The robot's 33 kg battery slides in from the tail on two runners, 110 mm either side of the middle. Design the runner; both are the same.

Heights are from the deck's top, which is 230 mm above the floor, lengths from the tower's axis toward the tail. In place, the flat-bottomed pack reaches from -136 to 156 and must stand at 19 mm height, to fit under a guide above. It must not creep forward when the robot brakes at 2 m/s². A bundle of wires about 8 mm thick crosses at 195, its centre 10 mm up, and the pack has to pass over it. The deck ends at 315 and has 4.5 mm holes at -120, 90 and 295, reached from below.

For a change, the pack is drawn back 280 mm by one person with about 100 N, at a handle 120 mm above its bottom, and must stand there safely until two people lift it. Width available: 30 mm. 800 a year.

Friction settles the material. 33 kg presses with 324 N, and at a coefficient of 0.3 acetal needs 97 N of pull, dry and without grease.

All the features lie in one side view, so the runner is a profile cut from 12 mm sheet, 470 mm long. The top is level at 19 mm. At the front it steps up another 25 mm into a stop 20 mm long, which takes about 70 N of braking with ease.

The tail runs to 314, as far as the deck allows. With the pack drawn back 280 mm its centre is at 290, still more than 20 mm ahead of the runner's end, so it stands without tipping once the pull stops. But the level top ends at 312, so the weight holds the pack down with only 7 N m, and 97 N at the handle tips it with 12 N m: it goes over in the last 14 mm of the pull. At rest, 57 N pressed down on its tail does the same. The runner alone therefore misses the safe stand, and the deck leaves it no room to grow. So a firm stand must come with the robot and be set on the floor against its tail before the pack is drawn, and a label at the pack's handle must say so. The model still lacks both. The stand's designer is asked for 245 mm height, 250 mm width, 300 mm depth and rubber feet, and for strength to bear the whole 33 kg. It catches the pack after a drop of 4 mm, with about 45 N. The pull then drags at the stand's top with 14 N, which tips it with 3 N m, while the 45 N hold it down with 9 N m. At 150 mm depth they would hold it with only 2 N m, and a light stand would go over. At 195 a notch with sloping sides goes down to 6 mm height, and the wires lie below the sliding face.

Three M4 threads, 9 mm deep, are tapped into the underside, so no screw head stands in the pack's way.

CAD program (OpenSCAD, mm):

```openscad
// Battery runner. Seen from the side: a stop at the front, a notch for the lights' wires, and a level tail on which the battery is set down.

$fn = 96;

FRAME_Y = 160;
FRAME_T = 3;
BATTERY = [252, 292, 250];
RUNNER_Y = [-156, 314];
RUNNER_HIGH = 19;
RUNNER_SCREWS = [-120, 90, 295];
SLIDE_T = 12;
TAIL_LOOM_Y = 195;
FOAM_SQUEEZED = 7;
STRAP_Y = FRAME_Y + FRAME_T;
BATTERY_Y = STRAP_Y - FOAM_SQUEEZED - BATTERY[1] / 2;
PITCH = 0.7;  // M4
eps = 0.01;

front = RUNNER_Y[0];
tail = RUNNER_Y[1];
high = RUNNER_HIGH;
stop = BATTERY_Y - BATTERY[1] / 2;
radius = 2;

// Rounds the outer corners and leaves the inner ones as they are.
module rounded(r) {
    offset(r = r) offset(delta = -r) children();
}

// What the tap drill and the tap take out below z = 0.
module blind_thread(d, depth) {
    core = d - PITCH;
    drilled = depth + 3 * PITCH;
    rotate_extrude()
        polygon([
            [0, eps], [d / 2, eps], [d / 2, -depth], [core / 2, -depth],
            [core / 2, -drilled], [0, -drilled - 0.3 * core]
        ]);
}

// The notch for the wires; its sloping sides run on above the runner.
module notch() {
    bottom = [8, 6];
    top = 2 * [14, high] - bottom;
    translate([TAIL_LOOM_Y, 0])
        rounded(radius)
            polygon([
                [-bottom[0], bottom[1]], bottom,
                top, [-top[0], top[1]]
            ]);
}

module side() {
    rounded(radius)
        difference() {
            polygon([
                [front, 0], [tail, 0], [tail, high],
                [stop, high], [stop, high + 25], [front, high + 25]
            ]);
            notch();
        }
}

difference() {
    linear_extrude(SLIDE_T, center = true) side();
    for (y = RUNNER_SCREWS)
        translate([y, 0, 0]) rotate([90, 0, 0]) blind_thread(4, 9);
}
```
